A lithium pouch cell in a small toy aircraft slides in under two plastic cross-bars, and something has to stop it rattling there. That is this part, one under each bar, so 100,000 a year.

The flat underside of a bar offers 3.5 mm along the cell's travel and almost 24 mm across. Behind this flat, on the side where the cell comes in, a ramp moulded on the bar reaches 1.1 mm down and leads the cell past the part's glued edge. The cell is 25 mm wide, but its top is flat over only the middle 18.6 mm. The gap between bar and cell is 1.3 mm with the thickest cell and 1.8 mm with the thinnest.

Press with about 3 N on the thickest cell, and still touch the thinnest. A pouch must never see a hard point. The cell is pushed in and pulled out between flights, always along the same line, and the part has to stay on its bar. Use is indoors and dry.

A spring that fits a gap of 1.3 to 1.8 mm and has no hard points is a strip of soft foam with adhesive on one side. It is die cut from sheet, which needs only a steel-rule die.

At 2 mm thick it is squeezed by 0.7 mm under the thickest cell and still by 0.2 mm under the thinnest. It is 18 mm long, so it bears only on the flat of the pouch and not on its rounded sides. Its 3.4 mm width nearly fills the flat in front of the ramp, which gives the adhesive the most area against the drag of the sliding cell.

The face is 61 mm². Foam that pushes back with 50 kPa at this squeeze gives 3 N. The corners are rounded to 0.5 mm.

The part in build123d (millimetres):

```python
"""Pad."""

from build123d import *

PAD_L, PAD_W, PAD_T, PAD_R = 18, 3.4, 2, 0.5  # soft, 50 kPa; one under each bridge pushes with 3 N on a 9 mm cell and still bears on an 8.5 mm one

with BuildPart() as pad:
    with BuildSketch():
        RectangleRounded(PAD_L, PAD_W, PAD_R)
    extrude(amount=PAD_T)

result = pad.part
```
